A guarded camera drone lifts itself on nominal 3-inch propellers, and this is the one that turns anticlockwise seen from above; 1,000 are needed a year. From the face it sits on, a Ø4.98 journal rises 5.5 mm, then an M5 thread begins at 7 mm. A nut with a Ø13 flange clamps the hub at 7.5 mm. The seat below is Ø10, with fine grooves that grip. Round the tips stands a fixed ring, bored Ø76.5, between 4.5 and 7.5 mm; allow at least 1 mm of running gap. It must give about 3.6 N at 40,000 rpm, and survive touching twigs and walls.

Knocks at speed call for a tough plastic, so it is moulded in polycarbonate. At Ø74.3 the tips run 1.1 mm inside the ring and level with it.

Three blades are widest, about 11.6 mm seen from above, near 15 mm from the axis. At 23 mm out they rise 2.9 in 9.35 mm, a pitch of 2π × 23 × 0.31 = 45 mm. Spin alone gives about 14 MPa at the root of an even blade. The sweep throws more of the pull on the trailing edge, so that edge thickens from 0.5 mm outboard to about 2.6 mm at the hub and meets it in a 0.4 mm fillet. The 0.5 mm land also gives the mould a clean parting edge.

The hub is Ø13 at its widest. Three pockets from below leave walls of about 1.25 mm, and 1.16 mm outside them at the foot, with a solid rib behind each blade's tail. The bore's lowest 3 mm has no draft and centres the propeller; above, it opens at 1°.

Under the blades the mould's lower half forms the hub's flank and draws downward. A flank that leaned in at 1° all the way from foot to top would catch there by about 3.5 × tan 1° = 0.06 mm. So the flank is widest, Ø13, at 5 mm up, where the mould parts, and leans in at 1° both ways from there, to Ø12.83 at the foot and Ø12.91 at the top. It covers the innermost 0.03 to 0.09 mm of the root fillets, which meet it at a blunt angle; they stay whole where they leave the blade, which is where the stress peaks.

The part in build123d (millimetres):

```python
"""Propeller CCW."""

import math
from functools import cache
from build123d import *

PROP_SHAFT = 5
LEAD_IN = 0.3
PROP_D = 74.3                                   # runs inside its ring
PROP_HUB_D, BLADES = 13, 3
PROP_HUB_H, PROP_LAND, DRAFT = 7.5, 3, 1        # the bore's land has no draft, and centres it on the journal
POCKET_R, POCKET_W, POCKET_ARC, POCKET_DEPTH, POCKET_FILLET = 4.5, 1.5, 70, 5.8, 0.5  # core-outs under the hub
RIB_AT = 5                                      # bearing of a rib between the core-outs, behind the blade's tail
PARTING_Z, CORE_Z = 5, 3                        # the hub is widest where the mould parts; its core starts below the blades' roots
BLADE_STEP, ROOT_FILLET = 2.5, 0.4
BLADE = [(3, -4, 0, 3.7, 5, 5.5, 2.8, 1.2, 0.2), (5.5, -1.8, 0.7, 6.5, 5, 5.8, 2.8, 1.1, 0.3), (8, -0.2, 2.5, 8.8, 4.9, 6.7, 2.2, 0.9, 0.55),
         (10.5, 0.2, 4.5, 10.6, 4.7, 7.4, 1.8, 0.7, 0.75), (13, 0.6, 6.4, 11.9, 4.5, 7.9, 1, 0.55, 0.85), (15.5, 0.8, 7.5, 12.4, 4.5, 8.2, 0.7, 0.45, 0.85),
         (18, 0.9, 7.1, 12, 4.5, 8.2, 0.6, 0.4, 0.85), (23, 0.8, 5.6, 10.5, 4.5, 7.4, 0.5, 0.35, 0.8),
         (38, -0.4, 1.2, 6, 4.8, 5.9, 0.5, 0.3, 0.6)]   # the tail ends in a land of 0.5 for the mould's parting
CAMBER, CREASE_STEP = 0.1, 0.15                 # the leading band stands a little proud
UP = (Align.CENTER, Align.CENTER, Align.MIN)


def blade_rows():
    """The blade's table at even steps along it."""
    rows = []
    for k in range(round((BLADE[-1][0] - BLADE[0][0]) / BLADE_STEP) + 1):
        x = BLADE[0][0] + k * BLADE_STEP
        a, b = next((a, b) for a, b in zip(BLADE, BLADE[1:]) if x <= b[0])
        rows.append([u + (v - u) * (x - a[0]) / (b[0] - a[0]) for u, v in zip(a, b)])
    return rows


def cambered(a, b, rise):
    """Three points of an arc from a to b that bows upward."""
    return a, ((a[0] + b[0]) / 2, (a[1] + b[1]) / 2 + rise), b


@cache
def blade():
    """An aerofoil: a round nose, a bowed back with the crease in it, a thin tail and a slightly hollow face."""
    with BuildPart() as part:
        for x, y_trail, y_crease, y_lead, z_trail, z_lead, tail, nose, bow in blade_rows():
            run, rise = y_lead - nose - y_trail, z_lead - z_trail
            pitch, droop = math.degrees(math.atan2(rise, run)), math.degrees(math.atan2(4 * bow, run))
            share = (y_crease - y_trail) / run
            back = z_trail + share * (rise + nose) + (1 - share) * (tail / 2 + 4 * bow * share)
            tail_top, tail_under = (y_trail, z_trail + tail / 2), (y_trail, z_trail - tail / 2)
            crease, step = (y_crease, back + CREASE_STEP), (y_crease - CREASE_STEP / 2, back - CREASE_STEP / 2)
            with BuildSketch(Plane.YZ.offset(x)):
                with BuildLine():
                    front = CenterArc((y_lead - nose, z_lead), nose, pitch - 90, 180 - droop)
                    TangentArc(front @ 1, crease, tangent=front % 1)
                    Line(crease, step)
                    ThreePointArc(*cambered(step, tail_top, bow * share ** 2))
                    Line(tail_top, tail_under)
                    ThreePointArc(*cambered(tail_under, tuple(front @ 0)[:2], CAMBER))
                make_face()
        loft()
        Cylinder(PROP_D / 2, 4 * PROP_HUB_H, mode=Mode.INTERSECT)
    return part.part


@cache
def make_propeller_ccw():
    one, lean = blade(), math.tan(math.radians(DRAFT))
    wide, above = PROP_HUB_D / 2, PROP_HUB_H - PARTING_Z
    with BuildPart() as hub:  # leans in both ways from the parting, so that each half of the mould draws off
        Cone(wide - PARTING_Z * lean, wide, PARTING_Z, rotation=(0, 0, 75), align=UP)
        with Locations((0, 0, PARTING_Z)):
            Cone(wide, wide - above * lean, above, rotation=(0, 0, 75), align=UP)
    with BuildPart() as propeller:
        with Locations((0, 0, CORE_Z)):  # a core just inside the hub, whose one flank carries the root fillets
            Cone(wide - CORE_Z * lean, wide - PROP_HUB_H * lean, PROP_HUB_H - CORE_Z, rotation=(0, 0, 75), align=UP)
        with PolarLocations(0, BLADES):
            add(one)
        flank = propeller.faces().filter_by(GeomType.CONE).sort_by(SortBy.AREA)[-1]
        fillet([e for e in flank.edges() if e.geom_type not in (GeomType.CIRCLE, GeomType.LINE)], ROOT_FILLET)
        add(hub.part)
        with BuildSketch(Plane.XZ):
            bore, mouth = PROP_SHAFT / 2, PROP_SHAFT / 2 + (PROP_HUB_H - PROP_LAND) * lean
            Polygon((0, 0), (bore + LEAD_IN, 0), (bore, LEAD_IN), (bore, PROP_LAND), (mouth, PROP_HUB_H), (0, PROP_HUB_H), align=None)
        revolve(axis=Axis.Z, mode=Mode.SUBTRACT)
        for k in range(BLADES):
            with BuildSketch(Plane.XY.rotated((0, 0, RIB_AT + 360 * (k + 0.5) / BLADES - POCKET_ARC / 2))):
                with BuildLine():
                    middle = CenterArc((0, 0), POCKET_R, 0, POCKET_ARC)
                SlotArc(middle, POCKET_W)
            extrude(amount=POCKET_DEPTH, taper=DRAFT, mode=Mode.SUBTRACT)
        fillet(propeller.faces().filter_by(Plane.XY).filter_by_position(Axis.Z, POCKET_DEPTH - 0.01, POCKET_DEPTH + 0.01).edges(), POCKET_FILLET)
    return propeller.part


result = make_propeller_ccw()
```
